- Where a bolt passes through a 20 × 20 × 1.5 mm steel frame tube of a wheelchair, this part keeps the tube from being squeezed flat.
- It sits in a 10.1 mm hole drilled square through both walls; the tube's outer faces are 20 mm apart.
- M6 bolts pass through most of them, M5 through two. Neighbouring parts, washers, screw heads or nuts bear on the tube's faces at the two ends.
- Clamping force: up to 6 kN.
- The frame is welded, then powder coated, and used indoors.
- Ten are needed a year.

A bolt tightened across a hollow tube pulls the two 1.5 mm walls together and soon goes slack. A short strut between the faces carries the clamping force instead.

I saw it from 10 × 1.5 mm mild steel tube, which welds readily to the frame. Its 10 mm outside drops into the 10.1 mm hole, and the 7 mm bore leaves 0.5 mm around an M6 bolt. The ring's area is π × 8.5 × 1.5 = 40 mm², so 6 kN gives 150 MPa, below the steel's 235 MPa yield.

The length is 20 mm, the full width of the frame tube. Each end is welded into its wall and dressed flush, so the clamped part bears on sleeve and tube together. One size serves both bolts; the M5 simply has more room.

The part in FreeCAD (millimetres):

```python
"""Bar sleeve."""

import FreeCAD as App
import Part
from FreeCAD import Vector

CRUSH_D = 10
CRUSH_WALL = 1.5
TUBE = 20


def round_tube(d, wall, length):
    start = Vector(-length / 2, 0, 0)
    along = Vector(1, 0, 0)
    outer = Part.makeCylinder(d / 2, length, start, along)
    bore = Part.makeCylinder(d / 2 - wall, length, start, along)
    return outer.cut(bore)


length = TUBE

result = round_tube(CRUSH_D, CRUSH_WALL, length)
Part.show(result)
```
